Drivers must see the hose couplings of an acid cabinet through a pair of doors in its 10 mm front panel, of which this right-hand leaf opens first, swinging outward. From the middle of the 840 x 325 mm opening (corner radius 30), the left leaf ends at x = -1; two hinges pivot at x = 419, y = ±102.5, with M4 screws 12.5 mm inward and 25 apart; a 10 mm thick stop frame with a soft gasket stands 10 mm into the opening behind the panel; from x = 158 to 358 the opening's lower edge gives way to a hose notch, which the frame follows round and whose own cover ends at y = -162.5; a cemented strip covers this leaf's front up to x = 10; and a magnet at (90, 144.5) has two screws 22 mm apart. It is held by two quarter-turn catches with 14 mm barrels, 24 mm flanges and 22 mm cams, meets splashes of hydrofluoric and hydrochloric acid and peroxide at 5 to 40 °C, and 60 are needed a year.

A clear leaf that stands acid splashes is wanted. Hydrofluoric acid etches glass, so I rout it from clear PVC, which also takes the strip's solvent cement. At 10 mm it lies flush with the panel and gives the M4 hinge screws their thread.

The leaf measures 417 x 321 mm, which leaves 2 mm to the opening, to the notch's cover and to the left leaf. Its outer corners have a 28 mm radius to follow the opening; the meeting edge is square.

The catch holes, 14.5 mm wide, lie 24 mm from the meeting edge, where the flanges clear the strip by 3 mm. They are 22 mm inside the opening's top and bottom, so the cams reach 10 mm behind the frame.

The magnet's two pilot holes are 8 mm deep from the back. The 2 mm left in front keeps them from becoming leaks.

CAD program (build123d, mm):

```python
"""Right clear door."""

import math
from types import SimpleNamespace as Sizes
from build123d import *

SHEET = 10  # thickness of panel, leaf and stop frame
GAP = 2
LEFT = Sizes(at=(0, 1094.5), w=840, h=325, r=30, side=-1, hinges=(-102.5, 102.5), latches=[], switch=(-90, 162.5, 90))
RIGHT = Sizes(**{**vars(LEFT), "side": 1, "latches": [(25, 140.5, 90), (25, -140.5, 270)], "switch": (90, 162.5, 90)})
HINGE_PITCH = 25
CATCH = Sizes(barrel=14, flange=24, nut=17, shaft=7, cam=22, cam_w=13)
MAGNET_IN = 18
SWITCH_OUT = 4
SWITCH_PITCH = 22
PANE_PILOT = 2.3
PANE_PILOT_L = 8
CUT = Mode.SUBTRACT
HERE = ((0, 0),)


def rod(d, start, end, at=HERE, mode=Mode.ADD, plane=Plane.XY):
    """Round bosses or holes between two heights over a plane."""
    with BuildSketch(plane.offset(start)) as section:
        with Locations(*at):
            Circle(d / 2)
    extrude(section.sketch, end - start, dir=plane.z_dir, mode=mode)


def polar(r, angle, at=(0, 0)):
    return at[0] + r * math.cos(math.radians(angle)), at[1] + r * math.sin(math.radians(angle))


def spot(place, x=0, y=0, z=0):
    return [round(v, 3) for v in (place * Pos(x, y, z)).position]


def hinge_places(door):
    return [Pos(door.side * (door.w - GAP) / 2, up) * Rot(0, 0, 90 + 90 * door.side) for up in door.hinges]


def hinge_holes(door, leaf):
    """Screws of the fixed (-1) or the moving (1) leaves."""
    return [tuple(spot(p, leaf * HINGE_PITCH / 2, s * HINGE_PITCH / 2)[:2]) for p in hinge_places(door) for s in (-1, 1)]


def switch_place(door, out=SWITCH_OUT, z=-2 * SHEET):
    x, y, outward = door.switch
    return Pos(*polar(out, outward, (x, y)), z) * Rot(0, 0, outward + 90) * Rot(180, 0, 0)


def magnet_place(door):
    return switch_place(door, -MAGNET_IN, -SHEET)


def switch_holes(seat):
    return [tuple(spot(seat, *at)[:2]) for at in SWITCH_FEET]


SWITCH_FEET = [(s * SWITCH_PITCH / 2, 0) for s in (-1, 1)]


def opening(door, grow=0):
    with BuildSketch() as outline:
        RectangleRounded(door.w + 2 * grow, door.h + 2 * grow, door.r + grow)
    return outline.sketch


def door_holes(door, latch):
    rod(4, -SHEET, 0, hinge_holes(door, 1), CUT)
    if door.latches:
        rod(latch.barrel + 0.5, -SHEET, 0, [at[:2] for at in door.latches], CUT)
    if door.switch:
        rod(PANE_PILOT, -SHEET, PANE_PILOT_L - SHEET, switch_holes(magnet_place(door)), CUT)


leaf = RIGHT

with BuildPart() as door:
    extrude(opening(leaf, -GAP), -SHEET)
    split(bisect_by=Plane((leaf.side * GAP / 2, 0, 0), z_dir=(leaf.side, 0, 0)))
    door_holes(leaf, CATCH)

result = door.part
```
